- Protects a small readout board that rides on a moving gripper jaw, and keeps its cable from working loose.
- Datum: on the board's outer face, midway between its two screws; Z away from the board, mm.
- Board outline: x −27 to 5, y ±21.5, with both corners at −x cut off by 13 × 13.
- M3 screws at y ±17.5 end 5.4 above the board. Their lock nuts, 5.5 across flats and 4 high, also clamp this cover.
- Flat cable socket, 1 high, at (1.5, 4.5); its ribbon, 13.8 wide, enters from +x.
- Lead socket, 2.9 high, at (−15.5, −4.5); a round lead of 2.2 leaves toward −x at y −4.5 and flexes with every stroke.
- Free height above the board: 12.
- 40 a year, indoors.

The tallest part on the board is 2.9 mm high. A cover 5 mm high with a 1.2 mm roof leaves 3.8 mm inside. It follows the board's outline with walls of 1.2 mm and is printed in PETG on its roof, so the rim that stands on the board is a top face.

The screws end only 5.4 mm above the board, too low for nuts on the roof. Two bosses of 9 mm carry hexagon pockets that drop the nuts onto a floor 1.2 mm thick. The clamping force goes straight through the bosses to the board, and the pockets keep the nuts from turning. As the cover is printed on its roof, these floors hang 3.8 mm above the bed, each with a hole in its middle, and would sag. Both pockets are therefore printed with support, which is cleared out before the nuts go in.

The lead would soon tire at its plug if it flexed there. A saddle 5 mm long, wall included, presses it 0.2 mm onto the board, and the mouth is flared so that the lead does not bend over an edge. On the other side, a slot 1 mm high lets the ribbon in.

CAD program (CadQuery, mm):

```python
"""Board cover. It stands on the board's rim, z = 0."""

import math

import cadquery as cq

PLAY = 0.25  # by which the ribbon's slot is cut past the wall's inner face
PUSH = 0.3  # chamfer round the roof
LEAD_IN = 0.5
CLEAR = {2: 2.4, 2.5: 2.9, 3: 3.4, 6: 6.6}
FINGER_SCREWS = ((5, -20), (35, -20), (35, -55))
HEX_AF = 5.8
RIBBON_W = 13.8
BOARD_IN = 27
BOARD_OUT = 5
BOARD_H = 43
BOARD_R = 2
BOARD_CUT = 13  # the inner corners are cut off
BOARD_CORNERS = [(x, way * y) for way in (1, -1) for x, y in ((BOARD_OUT, BOARD_H / 2), (BOARD_CUT - BOARD_IN, BOARD_H / 2), (-BOARD_IN, BOARD_H / 2 - BOARD_CUT))[::way]]
BOARD_HOLES = FINGER_SCREWS[1][1] - FINGER_SCREWS[2][1]
COVER_H, COVER_WALL, COVER_BOSS, COVER_FLOOR = 5, 1.2, 9, 1.2
RIBBON_SOCKET = (3.2, 15.3, 1)
RIBBON_SOCKET_AT = (1.5, 4.5)
LEAD_SOCKET_AT = (-15.5, -4.5)
LEAD_D, LEAD_PINCH, SADDLE_L, SADDLE_W = 2.2, 0.2, 5, 7  # a saddle in the cover pinches the lead on the board, and takes its flexing off the plug

cover = (
    cq.Workplane("XY")
    .polyline(BOARD_CORNERS)
    .close()
    .extrude(COVER_H)
    .edges("|Z")
    .fillet(BOARD_R)
    .faces(">Z")
    .chamfer(PUSH)
)

# the hollow, less the screws' bosses and the lead's saddle
hollow_h = COVER_H - COVER_WALL
bosses = cq.Workplane("XY").rarray(1, BOARD_HOLES, 1, 2).circle(COVER_BOSS / 2).extrude(hollow_h)
saddle = cq.Workplane("XY").center(-BOARD_IN, LEAD_SOCKET_AT[1]).rect(2 * SADDLE_L, SADDLE_W).extrude(hollow_h)
hollow = (
    cq.Workplane("XY")
    .polyline(BOARD_CORNERS)
    .close()
    .offset2D(-COVER_WALL)
    .extrude(hollow_h)
    .edges("|Z")
    .fillet(BOARD_R - COVER_WALL)
    .cut(bosses)
    .cut(saddle)
)
cover = cover.cut(hollow)

# screw holes, with hexagon pockets from the top
screws = cq.Workplane("XY").rarray(1, BOARD_HOLES, 1, 2).circle(CLEAR[3] / 2).extrude(COVER_H)
pockets = (
    cq.Workplane("XY", origin=(0, 0, COVER_FLOOR))
    .rarray(1, BOARD_HOLES, 1, 2)
    .polygon(6, HEX_AF / math.cos(math.pi / 6))
    .extrude(COVER_H - COVER_FLOOR)
)
cover = cover.cut(screws).cut(pockets)

# the ribbon's way in
ribbon = cq.Workplane("XY", origin=(BOARD_OUT, RIBBON_SOCKET_AT[1], 0)).box(
    2 * (COVER_WALL + PLAY), RIBBON_W + 2 * LEAD_IN, RIBBON_SOCKET[2], centered=(True, True, False)
)
cover = cover.cut(ribbon)

# the lead's way out, with a flared mouth
lead_z = LEAD_D / 2 - LEAD_PINCH
flare = 2 * LEAD_IN
lead = (
    cq.Workplane("XY", origin=(-BOARD_IN, LEAD_SOCKET_AT[1], lead_z))
    .polyline([(0, 0), (0, LEAD_D / 2 + flare), (flare, LEAD_D / 2), (SADDLE_L, LEAD_D / 2), (SADDLE_L, 0)])
    .close()
    .revolve(360, (0, 0), (1, 0))
)
slot = cq.Workplane("XY", origin=(-BOARD_IN, LEAD_SOCKET_AT[1], lead_z - LEAD_D)).box(
    SADDLE_L, LEAD_D, LEAD_D, centered=(False, True, False)
)
cover = cover.cut(lead).cut(slot)

result = cover
```
